- Locks the handle of a plug-in power supply when it is pushed shut, by itself, with under 10 N at the hook.
- Datum: x from the inner face of a 1 mm steel side wall, y back from the outer face of the front panel, z up from the case's underside.
- The handle's hook comes in from the front at x 1.9 to 4.3. Shut, its upright locking face is at y = 2.1 and its top at z = 20.4. From there it slopes down at 20 degrees to its nose at y = 8.2. To open, the hook drops 2 mm.
- Sideways scatter of the hook: 0.7 mm.
- The panel, 1 mm thick, has a slot out to x = 5.2, then a ledge at z = 19.2 out to x = 6.4.
- The wall has two 2.6 mm holes at y = 23, z 6 and 12.5.
- A lamp holder begins at x = 6.3 and reaches back to y = 9.
- A pull on the shut handle puts 55 N on the locking face.
- 30,000 a year.

A leaf spring does this in one piece: the hook's slope lifts it, and a window in it drops over the hook. I stamp it from 0.5 mm hard 301 stainless strip and tumble it, so that the window's edge is smooth.

The window is 4 mm wide, 0.8 mm more than the hook on each side. Its locking edge lies 0.4 mm in front of the hook's face. An ear at the tip rests on the panel's ledge and sets the leaf's height.

The leaf is free for about 17 mm. Lifting it 1.2 mm takes some 7 N, or about 4 N of push on the slope with friction. The stress is highest in the two narrow limbs beside the window: 7 x 6.5 x 6 / (1.8 x 0.25) = about 600 MPa, which hard strip stands. The 55 N pull adds only 61 MPa there when shut.

At the root the strip folds down along the wall, with a 2 mm inside radius against cracking, and takes two 2.5 mm rivets.

CAD program (CadQuery, mm):

```python
"""Catch. Leaf spring: the hook's ramp lifts it, and its window drops over the barb; its ear rests on the panel's ledge.

The wall's inner face is at x = 102.9 here, and the brief's x runs from it toward -X.
The panel's outer face is at y = 2; z is as in the brief.
"""

import cadquery as cq

T = 1  # sheet
PANEL_Y = 2
CHEEK_X = 103.9
SLOT_X = 97.7
LEDGE_X = 96.5
GRIP_X = 103
HOOK_END = 10.2
HOOK_X = (-4.4, -2)
HOOK_GAP = 0.8  # on each side of the hook in the catch's window
CATCH_T = 0.5
CATCH_R = 2
CATCH_Z = 19.2
CATCH_EDGE = 3.7
CATCH_ROOT = (21, 29)
CATCH_RIVETS, CATCH_RIVET_D = [(25, 6), (25, 12.5)], 2.5

wall, left, tip = CHEEK_X - T, LEDGE_X + 0.3, PANEL_Y + 0.3
fold, wide, (y0, y1) = wall - CATCH_T - CATCH_R, LEDGE_X - 2, CATCH_ROOT

blade = (
    cq.Workplane("XY", origin=(0, 0, CATCH_Z))
    .polyline([
        (left, tip - 0.8), (SLOT_X + 0.3, tip - 0.8), (SLOT_X + 0.3, tip), (wall - 0.3, tip), (wall - 0.3, 12),
        (fold, y0 - 2), (fold, y1), (wide, y1), (wide, y0), (left, 12),
    ])
    .close()
    .moveTo(GRIP_X + HOOK_X[0] - HOOK_GAP, CATCH_EDGE)
    .rect(HOOK_X[1] - HOOK_X[0] + 2 * HOOK_GAP, HOOK_END - CATCH_EDGE, centered=False)
    .extrude(CATCH_T)
    .edges("|Z and (not >Y)")
    .fillet(0.25)
)

# A strip bent down along the wall
strip = (
    cq.Workplane("XZ", origin=(0, y0, 0))
    .moveTo(fold - 1, CATCH_Z + CATCH_T)
    .lineTo(fold, CATCH_Z + CATCH_T)
    .tangentArcPoint((wall, CATCH_Z - CATCH_R), relative=False)
    .lineTo(wall, 2)
    .lineTo(wall - CATCH_T, 2)
    .lineTo(wall - CATCH_T, CATCH_Z - CATCH_R)
    .tangentArcPoint((fold, CATCH_Z), relative=False)
    .lineTo(fold - 1, CATCH_Z)
    .close()
    .extrude(y0 - y1)
)

rivet_holes = (
    cq.Workplane("YZ", origin=(wall, 0, 0))
    .pushPoints(CATCH_RIVETS)
    .circle((CATCH_RIVET_D + 0.1) / 2)
    .extrude(-T)
)

result = blade.union(strip).cut(rivet_holes)
```
